This housing ends a palletizing robot's forearm and carries the pitching wrist. It encloses two pairs of right-angle gears in grease. 400 a year.

Datum: where the pitch axis (y) crosses the forearm's axis (x forward).

- Forearm: flat flange at x −110, 156 × 138 mm, with a 100 mm spigot 30 long, an O-ring round it, four M12 at (±65, ±56) and a 10 mm dowel at (28, 56) in y and z.
- Reducer: face at y 78, 136 mm across, spigot 100 × 4, nine M8 on 118 in three groups, and two 10 mm dowels on the same circle that must not disturb the spigot's centring.
- Bearing on the other side, at y −78: 90 mm outside, 18 wide, behind an 8 mm seal.
- Gears: the larger pair 94 mm over the teeth, one on each axis, fitted through the end openings.
- The wrist's underside swings to within 61.8 of the forearm's axis, at x −51. It stays 74 from the pitch axis and, under the flange, 72.7 from the forearm's axis.
- Load: 1,960 N m pitch torque and 2,750 N down.

The gears need more than 94 inside and the swinging wrist leaves less than 124 outside, so the neck has about 15 mm a side for wall and clearances. I make it 118 over a 102 bore. The 8 mm wall clears the wrist by 2.8 and the gear by 4. At that ring the load gives about 2,200 N m / 71,000 mm³ = 31 MPa, which ductile iron carries easily.

Two crossing barrels with a common room suit sand casting, parted through both axes with a core from each end. The cross barrel is 138 outside with a 106 room, and fillets blend it into the neck. A 28 mm flange gives the M12 screws 16 mm of thread with metal behind.

Three faces are milled and bored, and two of them tapped: pilots of 100 at forearm and reducer, and a 90 seat for bearing and seal. Each large gear passes its 100 mm opening. The reducer's dowels enter radial slots, so they take torque while the spigot alone centres. A boss on top takes a grease nipple.

The model, in CadQuery:

```python
"""Wrist nose."""

import math
import cadquery as cq

PITCH = {6: 1, 8: 1.25, 12: 1.75}
TAP_DRILL = {6: 5, 8: 6.8, 12: 10.2}
DRILL_POINT = 0.3  # of the diameter, at 118 degrees
LEAD_IN, SPOT_FACE, CAST_FILLET = 1, 2, 10
FLOAT = 0.3  # end room of a bearing that only steadies its shaft

BEARING_6011 = (55, 90, 18)
SEAL_60 = (60, 90, 8)
HARD_WASHER_12 = (13, 24, 2.5)
GROOVE_W = 4.2
GROOVE_DEPTH = 2.4
DOWEL = (10, 20)
SPIGOT_D = 100
TIP_SPIGOT = 30
NECK_L = 110
TIP_FLANGE = (156, 138, 13)
TIP_FLANGE_T = 18
NOSE_D, NOSE_HALF, NECK_D, NECK_FLANGE_T, NOSE_ROOM_D = 138, 78, 118, 28, 102  # the wrist passes under the neck at one end of its pitch
DOWEL_TRAVEL = 2
NOSE_BEARING_DEPTH = BEARING_6011[2] + SEAL_60[2]

# Machined faces; each normal points out of the metal
NECK_FACE = cq.Plane(origin=(-NECK_L, 0, 0), xDir=(0, 1, 0), normal=(-1, 0, 0))
CARRIER_FACE = cq.Plane(origin=(0, NOSE_HALF, 0), xDir=(1, 0, 0), normal=(0, 1, 0))
BEARING_FACE = cq.Plane(origin=(0, -NOSE_HALF, 0), xDir=(1, 0, 0), normal=(0, -1, 0))
NIPPLE_FACE = cq.Plane(origin=(-62, 0, 72), xDir=(1, 0, 0), normal=(0, 0, 1))
MARK_FACE = cq.Plane(origin=(0, 5 - NOSE_HALF, NOSE_D / 2), xDir=(1, 0, 0), normal=(0, 0, 1))


def polar(radius, degrees):
    return radius * math.cos(math.radians(degrees)), radius * math.sin(math.radians(degrees))


def machine(body, face, line, points=((0, 0),)):
    """Cuts a round hole, drawn as a line of (radius, depth), at points on face."""
    profile = [(0, 0)] + [(r, -depth) for r, depth in line]
    cutter = cq.Workplane("XZ").polyline(profile).close().revolve(360, (0, 0, 0), (0, 1, 0)).val()
    for x, y in points:
        place = cq.Location(face) * cq.Location((x, y, 0))
        body = body.cut(cq.Workplane(obj=cutter.moved(place)))
    return body


def bore(d, depth, below=0):
    """A machined round seat. below: how far under its mouth the lead-in lies (None: it has none)."""
    r = d / 2
    if below is None:
        mouth = [(r, 0)]
    elif below:
        mouth = [(r + LEAD_IN, 0), (r + LEAD_IN, below), (r, below + LEAD_IN)]
    else:
        mouth = [(r + LEAD_IN, 0), (r, LEAD_IN)]
    return mouth + [(r, depth), (0, depth)]


def stepped(d, depth, small, deep):
    """A tapped or reamed hole, and the drilled hole that goes on below it."""
    return [(d / 2, 0), (d / 2, depth), (small / 2, depth), (small / 2, deep), (0, deep + DRILL_POINT * small)]


def tapped(size, depth, port=0):
    """port: how far the tap drill goes on, into a grease room."""
    return stepped(size, depth, TAP_DRILL[size], port or depth + 2 * PITCH[size])


# Cast skin
nose = cq.Workplane("XZ", origin=(0, NOSE_HALF, 0)).circle(NOSE_D / 2).extrude(2 * NOSE_HALF)
neck = cq.Workplane(cq.Plane(origin=(0, 0, 0), xDir=(0, 1, 0), normal=(-1, 0, 0))).circle(NECK_D / 2).extrude(NECK_L)
skin = nose.union(neck).edges("not(%LINE or %CIRCLE)").fillet(CAST_FILLET)

flange = (
    cq.Workplane("YZ", origin=(-NECK_L, 0, 0))
    .rect(TIP_FLANGE[0], TIP_FLANGE[1])
    .extrude(NECK_FLANGE_T)
    .edges("|X")
    .fillet(TIP_FLANGE[2])
    .faces(">X")
    .edges()
    .fillet(3)
)
flange_back = NECK_FLANGE_T - NECK_L
skin = (
    skin.union(flange)
    .edges(cq.selectors.BoxSelector((flange_back - 1, -61, -61), (flange_back + 1, 61, 61), boundingbox=True))
    .fillet(4)
)

nipple_boss = cq.Workplane("XY", origin=(-62, 0, 52)).circle(12).extrude(20)
skin = (
    skin.union(nipple_boss)
    .edges(cq.selectors.BoxSelector((-76, -14, 55), (-48, 14, 65), boundingbox=True))
    .fillet(3)
)

# Room for the gears
room = (
    cq.Workplane("XZ", origin=(0, 54, 0))
    .circle(NOSE_ROOM_D / 2 + 2)
    .extrude(102)
    .union(cq.Workplane("YZ").circle(NOSE_ROOM_D / 2).extrude(TIP_SPIGOT - NECK_L))
)
piece = skin.cut(room)

# A pilot bore, and round its mouth the recess for an O-ring
piece = machine(piece, NECK_FACE, bore(SPIGOT_D, TIP_SPIGOT + 2, GROOVE_DEPTH))
piece = machine(piece, NECK_FACE, bore(SPIGOT_D + 2 * GROOVE_W, GROOVE_DEPTH, None))

# Seats of the reducer, and of the bearing and its seal
piece = machine(piece, CARRIER_FACE, bore(SPIGOT_D, 26))
piece = machine(piece, BEARING_FACE, bore(BEARING_6011[1], NOSE_BEARING_DEPTH + FLOAT))
piece = machine(piece, BEARING_FACE, bore(82, NOSE_BEARING_DEPTH + 8, None))

# Neck screws and dowel
neck_grip = TIP_FLANGE_T - SPOT_FACE + HARD_WASHER_12[2]
neck_screws = [(65, 56), (-65, 56), (-65, -56), (65, -56)]
piece = machine(piece, NECK_FACE, tapped(12, 35 - neck_grip + 2 * PITCH[12]), neck_screws)
dowel_depth = DOWEL[1] / 2 + 1
piece = machine(piece, NECK_FACE, stepped(DOWEL[0], dowel_depth, DOWEL[0] - 0.2, dowel_depth + 2), [(28, -56)])

# Three groups of screws on one circle, between the three crankshafts of the reducer
carrier_screws = [polar(118 / 2, 120 * g + 24 * (k - 1)) for g in range(3) for k in range(3)]
piece = machine(piece, CARRIER_FACE, tapped(8, 70 - 58 + 2 * PITCH[8]), carrier_screws)

# Each dowel's slot fits across, and leaves the dowel half the travel each way along
for angle in (60, 180):
    slot = (
        cq.Workplane(CARRIER_FACE)
        .pushPoints([polar(118 / 2, angle)])
        .slot2D(DOWEL_TRAVEL + DOWEL[0], DOWEL[0], angle)
        .extrude(-dowel_depth)
    )
    piece = piece.cut(slot)

# The nipple's drill goes on into the gears' room; the grease leaves beyond the reducer
piece = machine(piece, NIPPLE_FACE, tapped(6, 9, port=25))

# A drilled dot; two of them line up within one turn of the motor, and its encoder gives the rest
piece = machine(piece, MARK_FACE, [(1.5, 0), (1.5, 1), (0, 1 + DRILL_POINT * 3)])

result = piece
```
